- Fixed axle of a delivery robot's wheel motor; the hub turns round it.
- Datum: the tyre's middle plane, outboard positive.
- Two 17 x 35 x 10 bearings: one from -20.5 to -10.5, located; one from 4.5 to 14.5, free to slide against a 1 mm wave washer inboard of it.
- Stator with a 20 mm bore, pressed on from -3 to 3.
- A clamp for 12 mm across flats begins at -45 and runs 50 mm inboard.
- A 6 mm motor lead enters from the inboard end. Its phases and signal wires leave on opposite sides, between the inboard bearing and the stator, through sleeves of 6 mm.
- Loads: 105 N at the tyre, three times that at a bump; 9 N m of motor torque.
- 4,000 a year.

Bending, torque and a cable all pass through one 17 mm shaft. I turn it from C45, 103.5 mm long, mill the flats, and grind the three seats.

A 22 mm collar from -10.5 to -3 is the shoulder for both the inboard bearing and the stator. The 6 mm cross hole goes through this collar, where the wall is thickest. A 7.5 mm bore runs 86 mm in from the inboard end, just past that hole, and leaves the outboard end solid.

The inboard seat is 0.01 mm over 17, so that bearing stays put. The outboard one is 0.012 under, so its bearing slides. The shaft inboard of the seat is relieved to 16.9 so that the bearing passes.

At the clamp's edge 105 N x 45 mm bends the flatted, bored section. Its modulus is about 311 mm3: 15 MPa, or 45 at a bump.

CAD program (CadQuery, mm):

```python
"""Wheel axle."""

import cadquery as cq

WHEEL_X = 170
CARRIER_X = 100
CARRIER_L = 50
AXLE_D, AXLE_FLATS, AXLE_BORE, LEAD_HOLE = 17, 12, 7.5, 6
FLAT_END, FLAT_L, LEAD_Z = CARRIER_X + CARRIER_L / 2 - WHEEL_X, 44, -6.75
AXLE_END, BORE_END = FLAT_END - FLAT_L, LEAD_Z + LEAD_HOLE / 2 + 0.5
BEARING_W = 10
BEARING_ZS = (-20.5, 4.5)
COLLAR_D = 22
STATOR_SEAT = 20
STATOR_Z = -3
WAVE_H = 1
STATOR_PRESS = 0.03  # on a ground seat
SIDES = (-1, 1)

AXLE_TIP = BEARING_ZS[1] + BEARING_W
WAVE_Z = BEARING_ZS[1] - WAVE_H
JOURNAL_R, FLOATING_R = AXLE_D / 2 + 0.005, AXLE_D / 2 - 0.006  # k6 locates the wheel; on g6 the hub's bearing floats against a wave washer
AXLE_PROFILE = [
    (AXLE_D / 2 - 0.55, AXLE_END), (AXLE_D / 2 - 0.05, AXLE_END + 0.5), (AXLE_D / 2 - 0.05, BEARING_ZS[0] - 1.5), (JOURNAL_R, BEARING_ZS[0] - 1),
    (JOURNAL_R, BEARING_ZS[0] + BEARING_W), (COLLAR_D / 2, BEARING_ZS[0] + BEARING_W), (COLLAR_D / 2, STATOR_Z),
    ((STATOR_SEAT + STATOR_PRESS) / 2, STATOR_Z), ((STATOR_SEAT + STATOR_PRESS) / 2, WAVE_Z - 0.5), (STATOR_SEAT / 2 - 0.3, WAVE_Z),
    (FLOATING_R, WAVE_Z), (FLOATING_R, AXLE_TIP - 0.5), (AXLE_D / 2 - 0.5, AXLE_TIP),
]

axle = (
    cq.Workplane("XZ")
    .polyline([(0, AXLE_END), *AXLE_PROFILE, (0, AXLE_TIP)])
    .close()
    .revolve(360, (0, 0, 0), (0, 1, 0))
)
bore = cq.Workplane("XY", origin=(0, 0, AXLE_END)).circle(AXLE_BORE / 2).extrude(BORE_END - AXLE_END)
# the phases leave on one side, the signal wires on the other
leads = cq.Workplane("YZ", origin=(0, 0, LEAD_Z)).circle(LEAD_HOLE / 2).extrude(COLLAR_D, both=True)
flats = (
    cq.Workplane("XY", origin=(0, 0, AXLE_END))
    .pushPoints([(0, side * (AXLE_FLATS / 2 + AXLE_D) / 2) for side in SIDES])
    .rect(AXLE_D, AXLE_D - AXLE_FLATS / 2)
    .extrude(FLAT_L)
)

result = axle.cut(bore).cut(leads).cut(flats)
```
